- Joins a furnace door to the outer end of its swing arm, so that the door can swivel 2.7° each way and leave its seat squarely.
- Datum: the upright pin axis at the arm's mid-height.
- Door: two lugs, 30 thick, bored 40, with inner faces 260 above and below the datum.
- Arm: two greased bronze bushes, bore 40, each reaching from 191 to 240.5 above or below the datum.
- Under the upper lug a thrust bearing of bore 40 carries the door's weight. Above the lower lug lies a loose spacer of bore 40.5.
- The door weighs an estimated 570 kg. Its centre of mass lies about 0.55 m to the side of the axis.
- The pin goes in from above, after door and arm are in place. It must turn with the door and must not drop or climb.
- Indoor shop, 5 to 40 °C. 20 furnaces a year, one pin in each.

The thrust bearing takes the weight, so the pin sees only the door's tilting moment: 570 × 9.81 × 0.55 = 3.1 kN m. Over lugs 550 mm apart that is 5.6 kN each. The bushes' middles lie 59 mm further in, which bends the pin with 330 N m. At 39.94 mm diameter this gives 53 MPa, well within C45.

The pin is turned from bar in one piece, 620 mm long. Its shank has 0.06 mm of play in the bushes. Only the top 29 mm is larger, 40.04 mm, and presses into the upper lug. The pin therefore slides through everything else by hand, and then turns with the door, so that the wear falls on the greased bushes.

A head of 54 mm rests on the upper lug and cannot fall through its 40 mm hole. Below the lower lug a groove takes a standard 40 mm circlip, which stops the pin from climbing if the press fit lets go. The lower end tapers by 2 mm a side to find the bores.

The model, in OpenSCAD:

```openscad
// Hinge pin.

$fn = 96;

CIRCLIP = [37.5, 1.75];  // DIN 471, shaft 40: groove, thickness
PIN_PLAY = 0.06;
ARM_HEIGHT = 490;
HINGE_PIN = 40;
HINGE_HEAD = [54, 30];
LUG_THICK = 30;
THRUST_HEIGHT = 19;
THRUST_SEAT = 4;
BOSS_FLOOR = ARM_HEIGHT / 2 - THRUST_SEAT;
LUG_Z = BOSS_FLOOR + THRUST_HEIGHT;
HINGE_CLIP = -LUG_Z - LUG_THICK - 2;

module recess(inside, outside, z0, z1) {
    rotate_extrude()
        translate([inside / 2, z0])
            square([(outside - inside) / 2, z1 - z0]);
}

// Groove for a circlip that stands at z.
module circlip_groove(d, z) {
    recess(CIRCLIP[0], d + 1, z - 0.05, z + CIRCLIP[1] + 0.05);
}

module hinge_pin() {
    top = LUG_Z + LUG_THICK;
    r = (HINGE_PIN - PIN_PLAY) / 2;
    head = HINGE_HEAD[0] / 2;
    crown = top + HINGE_HEAD[1];
    difference() {
        rotate_extrude()
            polygon([
                [0, HINGE_CLIP - 8],
                [r - 2, HINGE_CLIP - 8],
                [r, HINGE_CLIP - 4],
                [r, LUG_Z],
                [r + 0.05, LUG_Z + 1],
                [r + 0.05, top],
                [head, top],
                [head, crown - 4],
                [head - 4, crown],
                [0, crown]
            ]);
        circlip_groove(HINGE_PIN, HINGE_CLIP);
    }
}

hinge_pin();
```
